- Stops an encoder's body from turning, while its shaft rides on a motor shaft. Positions are from the shaft's axis.
- Motor side: two posts at (31.5, −9.5) and (−31.5, 9.5), for M3 screws.
- Encoder side: two pads, 5.4 mm across, at (−7, 20.5) and (7, −20.5), for M2.5 screws. Their faces stand 0.5 mm further back than the posts' tops.
- A shaft of up to 12 mm turns in the middle.
- The encoder's body, about 180 g and 50 mm across, must not swing in twist, or the position signal errs.
- It must follow the shaft up to 0.4 mm along the axis, and its run-out, with little force on the encoder's bearings.
- Closed, dry room; warm motor.
- 5,000 a year.

The part must be stiff one way and soft another, which a flat plate with thin blades does. I stamp it from 0.5 mm spring strip, stainless 301. That is exactly the step between posts and pads, so it lies flat with no bend to hold in tolerance.

Four blades 2 mm wide leave a stiff middle plate: two to the posts, about 12.7 mm long, and two to the encoder screws, about 13.8 mm. Each lies roughly square to the radius, so twist pulls or pushes it along its length, where it is stiffest. I estimate 3,400 N m/rad, to be tested.

Along the axis the blades bend. Even if their ends were fully clamped, 0.4 mm would stress them to about 340 MPa, well within hard 301 strip.

The eyes are 7.6 and 6.4 mm wide, enough for the screw heads. A 15 mm hole clears the turning shaft by 1.5 mm all round.

The part in FreeCAD (millimetres):

```python
"""Torque support. A flat spring plate. Its four blades carry the twist along their length (the encoder rings at 1.2 kHz), and bend to follow the shaft's growth and run-out."""

import math
import FreeCAD as App
import Part
from FreeCAD import Vector

CLEAR = {2.5: 2.9, 3: 3.4, 4: 4.5}
SUPPORT_T = 0.5
SUPPORT_BLADE = 2
SUPPORT_HOLE = 15
SUPPORT_POST, SUPPORT_POST_EYE, SUPPORT_SCREW, SUPPORT_SCREW_EYE = (31.5, -9.5), 7.6, (-7, 20.5), 6.4  # the other two lie opposite
SUPPORT_ARM, SUPPORT_LUG, SUPPORT_BODY = (26, 7, 15), (10, 13.5, 20), (8, 13.5)  # the stiff middle, from which the four blades start


def polar(radius, degrees):
    return radius * math.cos(math.radians(degrees)), radius * math.sin(math.radians(degrees))


def turned(point, degrees):
    u, v = polar(1, degrees)
    return (point[0] * u - point[1] * v, point[0] * v + point[1] * u, *point[2:])


def outline(corners):
    """A flat face through corners (u, v, radius)."""
    points = [Vector(u, v, 0) for u, v, radius in corners]
    arcs = []
    for i, (u, v, radius) in enumerate(corners):
        corner = points[i]
        back = (points[i - 1] - corner).normalize()
        ahead = (points[(i + 1) % len(points)] - corner).normalize()
        half = back.getAngle(ahead) / 2
        setback = radius / math.tan(half)
        middle = corner + (back + ahead).normalize() * (radius / math.sin(half) - radius)
        arcs.append((corner + back * setback, middle, corner + ahead * setback))
    edges = []
    for i, arc in enumerate(arcs):
        edges.append(Part.LineSegment(arcs[i - 1][2], arc[0]).toShape())
        edges.append(Part.Arc(*arc).toShape())
    return Part.Face(Part.Wire(edges))


def support_outline():
    """From one post's blade round its eye, over the arm, and round the eye of an encoder screw; then the same again opposite."""
    (px, py), (sx, sy), half = SUPPORT_POST, SUPPORT_SCREW, SUPPORT_BLADE / 2
    p, s = SUPPORT_POST_EYE / 2, SUPPORT_SCREW_EYE / 2
    (arm_in, arm_low, arm_high), (lug_in, lug_out, lug_foot), (body_x, body_y) = SUPPORT_ARM, SUPPORT_LUG, SUPPORT_BODY
    corners = [(arm_in, arm_low, 2), (px - half, arm_low, 1), (px - half, py + p, 1), (px - p, py + p, 1.6), (px - p, py - p, 3.5), (px + p, py - p, 3.5),
               (px + p, py + p, 1.6), (px + half, py + p, 1), (px + half, arm_high, 2), (lug_foot, arm_high, 2), (lug_out, sy + half, 2),
               (sx + s, sy + half, 0.8), (sx + s, sy + s, 1.2), (sx - s, sy + s, 3), (sx - s, sy - s, 3), (sx + s, sy - s, 1.2), (sx + s, sy - half, 0.8),
               (lug_in, sy - half, 1), (lug_in, body_y, 2), (-body_x, body_y, 5)]
    return [turned(corner, angle) for angle in (0, 180) for corner in corners]


SUPPORT_HOLES = [(CLEAR[size], turned(place, angle)) for size, place in ((3, SUPPORT_POST), (2.5, SUPPORT_SCREW)) for angle in (0, 180)]

plate = outline(support_outline()).extrude(Vector(0, 0, SUPPORT_T))
plate = plate.cut(Part.makeCylinder(SUPPORT_HOLE / 2, SUPPORT_T + 2, Vector(0, 0, -1)))
for d, (x, y) in SUPPORT_HOLES:
    plate = plate.cut(Part.makeCylinder(d / 2, SUPPORT_T + 2, Vector(x, y, -1)))

result = plate
Part.show(result)
```
